The output end of a steering reducer needs a housing that also mounts it on an 8 mm plate. Datum: output axis and the plate's top face, up positive.

- Plate: 50 mm pilot bore, four M4 threads on Ø70 at 45°.
- Two 30202 bearings: outer rings Ø35, each 10 mm wide, back to back at 5. A loose ring above clamps them as the reducer closes.
- Seal 22x28x4 below the bearings, on the pinion's hub. The pinion's teeth, 42 mm across, begin at -12.
- The toothed ring that the pinion drives turns below the plate. Its top is at -11, and its teeth come within 18 mm of the output axis.
- Gear case above: Ø60, joint at 12.5, centring bore Ø45. Four M4 screws come up from below on Ø52.5 at 45°, and two 3 mm dowels stand 5 mm deep on the same circle at 0° and 180°.

The pinion pushes sideways with 2.5 kN at -20, and 45 N m must reach the plate. Greased inside, dusty outside. 600 a year.

Everything that must run true is round and on one axis: pilot, bearing bore, seal seat and spigot. So the flange is turned from 6061, then milled square and drilled. The wall between the bearings and the plate's pilot is 7.5 mm, or 5 mm at the four screw pockets, and backs the lower bearing, where the pinion pushes hardest.

The bearing bore ends 0.3 mm below the upper ring's face. The bearings therefore stand proud, and the loose ring clamps them, not the flange. A narrower nose of 33 mm carries the seal down to -11.3, just above the pinion's teeth. The pilot ends 1.5 mm above the toothed ring, and the nose passes the ring's teeth by 1.5 mm.

The first 8 mm above the plate are 60 mm square with corners cut to an 80 mm circle, which hold the plate's screws. Above that the body is round, 60 mm, and clears their heads by 1.5 mm.

The gear case's screws sit inside the plate's contact area, so their heads are sunk from below to a seat at 7. They must be tightened before the reducer is mounted.

The model, in build123d:

```python
"""Reducer flange."""

import math
from build123d import *

def polar(radius, angle, centre=(0, 0)):
    return centre[0] + radius * math.cos(math.radians(angle)), centre[1] + radius * math.sin(math.radians(angle))


def circle_of(radius, count, first=0):
    return [polar(radius, first + 360 * k / count) for k in range(count)]


PILOT = 0.06
SNUG = 0.02
NIP = 0.3  # a cap that clamps two bearing cups stands this far off its seat, since each cup may be 0.12 narrow
LEAD = 0.5  # lead-in chamfer
CLEAR = {2: 2.4, 3: 3.4, 4: 4.5, 5: 5.5, 6: 6.6}
TAPER_BEARING = {"32005": (25, 47, 15, 11.5, 15), "30202": (15, 35, 11.75, 10, 11)}  # ISO 355: d, D, T, C, B
REDUCER_PILOT, REDUCER_SCREWS = 50, circle_of(35, 4, 45)  # 60 frame reducer flange
LAY_SHOULDER_D = 31.5
REDUCER = 60
REDUCER_CORNER_D = 80
REDUCER_FLANGE_T = 8
REDUCER_SEAM = 12.5
OUT_D, OUT_CUP_D, OUT_T, OUT_C, OUT_B = TAPER_BEARING["30202"]
OUT_MID = 5
REDUCER_SPIGOT = 45
OUT_SEAL, OUT_NOSE_D, OUT_NOSE_Z, OUT_PILOT_Z = (22, 28, 4), 33, -11.3, -9.5
TIE_R, TIE_SEAT, TIE_SINK_D, REDUCER_DOWEL = 26.25, 7, 7.5, (3, 10)
REDUCER_TIES, REDUCER_DOWELS, REDUCER_DOWEL_DEPTH = circle_of(TIE_R, 4, 45), circle_of(TIE_R, 2), REDUCER_DOWEL[1] / 2 + 0.5
OUT_FLOOR = OUT_MID - OUT_C
OUT_TOP = OUT_MID + OUT_C
REDUCER_FLANGE = [(OUT_SEAL[1] / 2, OUT_NOSE_Z, LEAD), (OUT_NOSE_D / 2, OUT_NOSE_Z, 0.3), (OUT_NOSE_D / 2, OUT_PILOT_Z), ((REDUCER_PILOT - PILOT) / 2, OUT_PILOT_Z, LEAD), ((REDUCER_PILOT - PILOT) / 2, 0),
                  (REDUCER_CORNER_D / 2, 0), (REDUCER_CORNER_D / 2, REDUCER_FLANGE_T), (REDUCER / 2, REDUCER_FLANGE_T), (REDUCER / 2, REDUCER_SEAM, 0.2), ((REDUCER_SPIGOT - PILOT) / 2, REDUCER_SEAM),
                  ((REDUCER_SPIGOT - PILOT) / 2, OUT_TOP - NIP, LEAD), (OUT_CUP_D / 2, OUT_TOP - NIP, LEAD), (OUT_CUP_D / 2, OUT_FLOOR), (LAY_SHOULDER_D / 2, OUT_FLOOR), (LAY_SHOULDER_D / 2, OUT_FLOOR - 1.3),
                  (OUT_SEAL[1] / 2 - 1, OUT_FLOOR - 1.3), (OUT_SEAL[1] / 2 - 1, OUT_NOSE_Z + OUT_SEAL[2]), (OUT_SEAL[1] / 2, OUT_NOSE_Z + OUT_SEAL[2])]


def corners(points):
    """An outline with its chamfers and radii worked out: each point with the middle of the arc that leads to it, or None."""
    out = []
    for before, point, after in zip(points[-1:] + points, points, points[1:] + points[:1]):
        if len(point) != 3:
            out.append((tuple(point[:2]), tuple(point[2:]) or None))
            continue
        here = Vector(point[:2])
        a, b = ((Vector(p[:2]) - here).normalized() for p in (before, after))
        half = math.radians(a.get_angle(b)) / 2
        back = point[2] if point[2] > 0 else -point[2] / math.tan(half)
        middle = here + (a + b).normalized() * -point[2] * (1 / math.sin(half) - 1)
        out += [(tuple(here + a * back)[:2], None), (tuple(here + b * back)[:2], tuple(middle)[:2] if point[2] < 0 else None)]
    return out


def outline(points, plane=Plane.XY):
    path = corners(points)
    with BuildSketch(plane) as sketch:
        with BuildLine():
            for (start, _), (end, middle) in zip(path[-1:] + path, path):
                if middle:
                    ThreePointArc(start, middle, end)
                elif math.dist(start, end) > 1e-6:
                    Line(start, end)
        make_face()
    return sketch.sketch


def turn(profile):
    revolve(outline(profile, Plane.XZ), Axis.Z)


def holes(plane, points, d, depth):
    """Round holes from a plane, against its normal."""
    with Locations(*(plane.location * Pos(*p) for p in points)):
        Cylinder(d / 2, depth, align=(Align.CENTER, Align.CENTER, Align.MAX), mode=Mode.SUBTRACT)


def top(z):
    return Plane.XY.offset(z)


with BuildPart() as piece:
    turn(REDUCER_FLANGE)
    with BuildSketch():
        Rectangle(2 * REDUCER, 2 * REDUCER)
        Rectangle(REDUCER, REDUCER, mode=Mode.SUBTRACT)
    extrude(amount=REDUCER_FLANGE_T, mode=Mode.SUBTRACT)
    holes(top(REDUCER_FLANGE_T), REDUCER_SCREWS, CLEAR[4], REDUCER_FLANGE_T)
    holes(top(REDUCER_SEAM), REDUCER_TIES, CLEAR[4], REDUCER_SEAM)
    holes(top(TIE_SEAT), REDUCER_TIES, TIE_SINK_D, 2 * REDUCER_SEAM)
    holes(top(REDUCER_SEAM), REDUCER_DOWELS, REDUCER_DOWEL[0] - SNUG, REDUCER_DOWEL_DEPTH)

result = piece.part
```
